The camera drum in a drone's gimbal is driven at one end, and at the other it needs a stub axle. The axle is bonded from inside through a 12.9 mm hole in the drum's plastic wall, 2.5 mm thick, and carries a ball bearing of 10 mm bore and 5 mm width whose near face lies 3.5 mm outside the wall's inner face. It bears about 8 N at 3.8 g, turns through 120° and must run true with the motor opposite; 60 a year are enough.

The bearing needs a round, true seat, which a plastic drum cannot give directly. A small 6061 piece turned from bar does; all its diameters are cut in one chucking, so they share an axis.

A flange 22 mm across and 2 mm thick lies against the inside of the wall. It gives the epoxy a broad face and keeps the axle from being pulled out. Next to it, a 12.5 mm shoulder passes through the wall with room for glue. It is 3.5 mm long, so it stands 1 mm proud and stops the bearing's inner ring clear of the drum. In its 12.9 mm hole it can sit 0.2 mm off centre, so the hole alone does not make the axle run true with the motor. Before the epoxy sets and the bearing goes on, the drum is turned on its motor and the axle shifted until a dial gauge on the seat stays within 0.05 mm.

The seat is 9.98 mm in diameter and 5 mm long, a light sliding fit that lets the bearing go on by hand before it is bonded. A short taper at the tip leads it on. A 5 mm bore runs through the piece; the wall left round it is ample for 8 N.

The part in CadQuery (millimetres):

```python
"""Trunnion."""

import cadquery as cq

BEARING = (10, 19, 5)


def turned(*points):
    """A piece revolved about z from its half section, in (diameter, z)."""
    return (
        cq.Workplane("XZ")
        .polyline([(d / 2, z) for d, z in points])
        .close()
        .revolve(360, (0, 0, 0), (0, 1, 0))
    )


TRUNNION_OUTSIDE = ((BEARING[0] - 1, 9), (BEARING[0] - 0.02, 8.5), (BEARING[0] - 0.02, 3.5), (12.5, 3.5), (12.5, 0), (22, 0), (22, -2))

result = turned(*TRUNNION_OUTSIDE, (5, -2), (5, 9))
```
